- Lifts a quarter of a 195 g quadcopter. Turns anticlockwise, seen from above.
- Datum: top end of the rotor shaft, on its axis.
- Shaft: 2.99 mm round; the top 4.5 mm is a hexagon, 2.58 mm across flats.
- Upper bearing: top face 6.1 mm down. Only its inner ring, 4.15 mm across, may be touched, and 0.3 mm of end play must remain.
- Screw: washer of 4.2 mm diameter, which seats on the shaft's end.
- Cap: a split spigot of 6.3 mm stands level with the shaft's end, with barbs 6.8 mm across, 0.6 mm up. Its 8.6 mm head begins 4.5 mm up.
- Duty: 0.48 N at 4,500 rpm with 6 N·mm; 0.8 N at 5,800 rpm with 10 N·mm. Up to 7,500 rpm unloaded.
- Room: next rotor's axis at 155.6 mm; guard at radius 82 mm; pod top 5.9 mm down within 13 mm.
- It will hit furniture and fingers. 100,000 a year.

For a given lift, the ideal power falls as the diameter grows. Two equal rotors must pass each other at 155.6 mm, so I take 145 mm and keep 10.6 mm between them.

The two blades are widest at about a third of the radius, some 22 mm, and narrow to about 9 mm near the tip. Their angle falls from about 22° to 14° over that length, because the outer part moves faster. They are 1.2 mm thick there, and 0.9 mm at the tip.

A blade of 0.9 g, with its centre 34 mm out, pulls outward with 19 N at 7,500 rpm. Over 12 mm² at the root that is 1.6 N/mm². Lift loads the root more: 0.4 N a blade, some 46 mm from the root, is 18 N·mm, and over a section modulus of about 3 mm³ that is 6 N/mm². Polypropylene yields at about 30 N/mm², so even this soft plastic is strong enough, and it bends where a stiff plastic would splinter.

A hexagonal hole with 0.06 mm of play takes the torque. The neck narrows to 4.0 mm above the bearing's inner ring. A face of 4.2 mm would be 0.05 mm wider than the ring, and with the hexagon's play its edge could rub the outer ring. At 4.0 mm, even a neck that sits 0.05 mm off centre, which is all that its round bore allows, reaches only 2.05 mm from the axis, and the ring reaches 2.075 mm. A 6.4 mm recess holds screw and cap; its groove is only 0.16 mm deep, so the part strips off the mould's core.

The part in CadQuery (millimetres):

```python
"""Propeller A. Heights count from the ground under the aircraft: the brief's datum, the shaft's top end, is at z = 64.5."""

import math

import cadquery as cq

ROTOR_D = 145
PLAY = 0.1  # on the diameter of the shaft's bore; the recess's mouth widens by as much a side
POD_TOP = 58.6
BEARING = (3, 6, 2)
END_PLAY = 0.3  # of the rotor in its bearings
SHAFT_D = BEARING[0] - 0.01
SHAFT_TOP = 64.5
KEY_A = (6, 2.6, 0)
KEY_FOOT, KEY_PLAY = SHAFT_TOP - 4.5, 0.02
THRUST_D = 4.0  # inside the bearing's inner ring of 4.15, even with the bore's play
TUBE_TOP = POD_TOP - 0.2
LEAD_IN = 0.3
NECK_D, NECK_FOOT, HUB_D, HUB_FOOT, HUB_TOP = 6.2, TUBE_TOP + END_PLAY, 10, 63.8, 68.6
HUB_RECESS_D = 6.4
HUB_WEB = SHAFT_TOP
HUB_HAUNCH = 0.6
CAP_BARB, CAP_BARB_Z, HUB_GROOVE = 0.2, HUB_WEB + 0.6, 0.16  # the groove is shallow enough to strip off its core
BLADE = [
    (2.4, 3.3, 66.8, -3.3, 65.2, 2.0),
    (7, 4.6, 67.1, -4.7, 64.1, 1.7),
    (12, 6.0, 67.3, -6.9, 62.5, 1.5),
    (17, 7.1, 67.4, -9.6, 60.7, 1.4),
    (21, 7.6, 67.4, -11.6, 59.4, 1.3),
    (24.5, 7.8, 67.4, -12.5, 59.0, 1.3),
    (28, 7.8, 67.5, -12.1, 59.5, 1.3),
    (34, 7.5, 67.5, -10.9, 60.8, 1.2),
    (42, 7.0, 67.6, -9.3, 62.2, 1.2),
    (51, 6.3, 67.7, -7.7, 63.6, 1.1),
    (60, 5.4, 67.9, -6.1, 64.8, 1.0),
    (67, 4.7, 68.0, -4.9, 65.5, 1.0),
    (70.5, 4.2, 68.0, -4.2, 65.9, 0.9),
    (ROTOR_D / 2 - 0.1, 3.0, 67.8, -3.2, 66.2, 0.9),
]
CAMBER = 0.05
AIRFOIL = [(0, 0), (0.01, 1.0), (0.1, 0.7), (0.5, 0.9), (0.9, 1.2), (0.99, 1.2), (1, 0)]  # poles: share of the chord, share of the thickness
SIDES = (1, -1)


def oval(upper, lower):
    """A closed outline of two curves that run the same way between the same ends, each given by its poles."""
    return cq.Wire.assembleEdges([cq.Edge.makeBezier(upper), cq.Edge.makeBezier(lower[::-1])])


def camber_line(row, share):
    """A point of a blade's middle line, from the trailing edge (0) to the leading edge (1)."""
    r, lead_y, lead_z, trail_y, trail_z, _ = row
    chord = lead_y - trail_y
    return cq.Vector(r, trail_y + chord * share, trail_z + (lead_z - trail_z) * share + 4 * CAMBER * chord * share * (1 - share))


def airfoil(row):
    return oval(*([camber_line(row, share) + cq.Vector(0, 0, side * thick * row[5] / 2) for share, thick in AIRFOIL] for side in SIDES))


def key_outline(key, play):
    """The hexagon or square that drives a propeller, with that play across its flats."""
    sides, flats, turn = key
    return (
        cq.Workplane("XY", origin=(0, 0, KEY_FOOT))
        .transformed(rotate=(0, 0, turn))
        .polygon(sides, (flats + play) / math.cos(math.pi / sides))
    )


def turned(points):
    """A solid of revolution about the shaft's axis, from its outline in radius and height."""
    return cq.Workplane("XZ").polyline(points).close().revolve(360, (0, 0, 0), (0, 1, 0))


key = KEY_A

blade = cq.Workplane(obj=cq.Solid.makeLoft([airfoil(row) for row in BLADE]))
thrust, neck, hub, recess, bore = THRUST_D / 2, NECK_D / 2, HUB_D / 2, HUB_RECESS_D / 2, (SHAFT_D + PLAY) / 2

# the neck bears on the upper bearing's inner ring only
prop = turned([
    (0, NECK_FOOT), (thrust, NECK_FOOT), (thrust + 0.2, NECK_FOOT + 0.4), (neck, NECK_FOOT + 0.4), (neck + 0.1, HUB_FOOT - HUB_HAUNCH),
    (neck + 0.1 + HUB_HAUNCH, HUB_FOOT), (hub - 0.6, HUB_FOOT), (hub - 0.05, HUB_FOOT + 0.5), (hub, (HUB_FOOT + HUB_TOP) / 2),
    (hub - 0.05, HUB_TOP - 0.4), (hub - 0.4, HUB_TOP), (0, HUB_TOP),
])
prop = prop.union(blade).union(blade.rotate((0, 0, 0), (0, 0, 1), 180))

# recess for cap and screw, and the round part of the bore
prop = prop.cut(turned([
    (0, HUB_TOP), (0, HUB_WEB), (recess, HUB_WEB), (recess + HUB_GROOVE, CAP_BARB_Z - 0.2), (recess + HUB_GROOVE, CAP_BARB_Z),
    (recess, CAP_BARB_Z + CAP_BARB), (recess, HUB_TOP - LEAD_IN), (recess + PLAY, HUB_TOP),
]))
prop = prop.cut(turned([
    (0, NECK_FOOT), (bore + LEAD_IN / 2, NECK_FOOT), (bore, NECK_FOOT + LEAD_IN), (bore, KEY_FOOT), (0, KEY_FOOT),
]))

# the key carries the torque, and stands on the shaft's shoulder
prop = prop.cut(key_outline(key, 2 * KEY_PLAY).extrude(HUB_WEB - KEY_FOOT))

result = prop
```
